The lid of a survey catamaran's control case must seal to IP67 and be opened for service, and this is the seal between lid and rim. Both are flat aluminium, 396 x 340 mm with 9 mm corners, round an opening of 346 x 292; from the middle, twelve M4 screws stand at y = ±161 with x = ±63 and ±189, and at x = ±189 with y = ±53.7. Each screw passes a steel spacer, 8 mm across and 2 thick, that stops the lid 2 mm above the rim; 60 seals are needed a year.

A 3 mm lid bends between screws up to 126 mm apart, so the seal must be soft enough not to lift it. Closed-cell EPDM foam suits this: it takes up little water and stands sun and salt.

The foam is 3 mm thick. The spacers stop the lid at 2 mm, so it is squeezed by a third however hard the screws are tightened.

It follows the rim all round, 24 to 25 mm wide. At least 11 mm of unbroken foam lies between every screw and the opening, so a leak along a screw stays outside the seal.

The holes are 7.7 mm for the 8 mm spacers. The foam grips them, and they don't fall into the case when the lid comes off. The ring is laser-cut in one piece, without joints and without a die to pay for.

The model, in CadQuery:

```python
"""Case gasket."""

import cadquery as cq

SIDES = (-1, 1)
THICK = 3
RIM_W = 20
RIM_SCREW_OUT = 11
RIM_LAP = 4
GASKET = 3
SPACER_HOLE = 7.7
CASE_LENGTH = 350
CASE_HALF = 150


def rim_screws(length, half, along, across):
    """Screw places round a rim: so many along each side, and so many more across each end."""
    x, y = length / 2 + THICK + RIM_SCREW_OUT, half + RIM_SCREW_OUT
    return ([(x * (2 * k / (along - 1) - 1), s * y) for s in SIDES for k in range(along)]
            + [(s * x, y * (2 * k / (across + 1) - 1)) for s in SIDES for k in range(1, across + 1)])


CASE_SCREWS = rim_screws(CASE_LENGTH, CASE_HALF, 4, 2)

opening = (
    cq.Workplane("XY")
    .rect(CASE_LENGTH - RIM_LAP, 2 * (CASE_HALF - RIM_LAP))
    .extrude(GASKET)
    .edges("|Z").fillet(6)
)

gasket = (
    cq.Workplane("XY")
    .rect(CASE_LENGTH + 2 * (THICK + RIM_W), 2 * (CASE_HALF + RIM_W))
    .extrude(GASKET)
    .edges("|Z").fillet(RIM_W - RIM_SCREW_OUT)
    .cut(opening)
    .faces(">Z").workplane(origin=(0, 0, 0))
    .pushPoints(CASE_SCREWS)
    .hole(SPACER_HOLE)
)

result = gasket
```
